Staff read and push a cleaning robot at its mast, and this part forms the mast's front and both sides. With x = 0 at its front face and z = 0 on the steel shoulder below, to which it is welded, a flat rear panel 330 mm wide closes it at x 73.5 and a flat cap at z 353. The rear panel carries a touch screen and two switches that reach up to 30 mm inwards, and cables run up behind them. A cable socket on the shoulder leaves 168 mm from the centreline on one side. Someone may push the top forwards with 200 N. The screen gives off 8 W, and the warm air needs a way out near the top. 100 a year, in dusty mill air.

With a flat panel as the rear wall, the rest of the box can be one U-shaped sheet with two folds. I use 1.5 mm DC01, laser cut, folded to a 2 mm inside radius and powder coated with the column.

The sides stand at y ±165, flush with the rear panel and 3 mm clear of the socket. They end at x 73.5, so the panel lies on their edges and is welded there. That leaves over 40 mm in front of the switches for cables.

The push makes 200 × 0.355 = 71 N m at the foot. Even without the rear panel, the U has a section modulus of about 4,800 mm³, so the stress is 15 MPa. Three slots of 90 × 10 mm in the front, centred at z 317, let the screen's heat out. Cut edges are broken by 0.3 mm.

The part in CadQuery (millimetres):

```python
"""Mast. x counts from the robot's drive axle, so the front face lies at x = 595; z = 0 is the shoulder."""

import cadquery as cq

COVER_R = 2
EDGE_BREAK = 0.3
SHOULDER_Z = 805
COLUMN_T = 1.5
CAP_T = 2
MAST_FRONT, MAST_REAR, MAST_Y, MAST_TOP, MAST_VENT_Z = 595, 670, 165, 1160, 1122
MAST_H = MAST_TOP - SHOULDER_Z - CAP_T

rear = MAST_REAR - COLUMN_T
depth = rear - MAST_FRONT

inside = (
    cq.Workplane("XY", origin=(MAST_FRONT + COLUMN_T, 0, 0))
    .box(depth, 2 * (MAST_Y - COLUMN_T), MAST_H, centered=(False, True, False))
    .edges("|Z and <X")
    .fillet(COVER_R)
)
vents = (
    cq.Workplane("YZ", origin=(MAST_FRONT, 0, MAST_VENT_Z - SHOULDER_Z))
    .rarray(100, 1, 3, 1)
    .slot2D(90, 10)
    .extrude(10, both=True)
)
mast = (
    cq.Workplane("XY", origin=(MAST_FRONT, 0, 0))
    .box(depth, 2 * MAST_Y, MAST_H, centered=(False, True, False))
    .edges("|Z and <X")
    .fillet(COVER_R + COLUMN_T)
    .cut(inside)
    .cut(vents)
)

# Chamfers both rims of each cut in the sheet; the edges across its thickness and along the bends stay.
mast = (
    mast.edges("(not |Z) or >X")
    .filter(lambda edge: edge.Length() > 1.1 * COLUMN_T)
    .chamfer(EDGE_BREAK)
)

result = mast
```
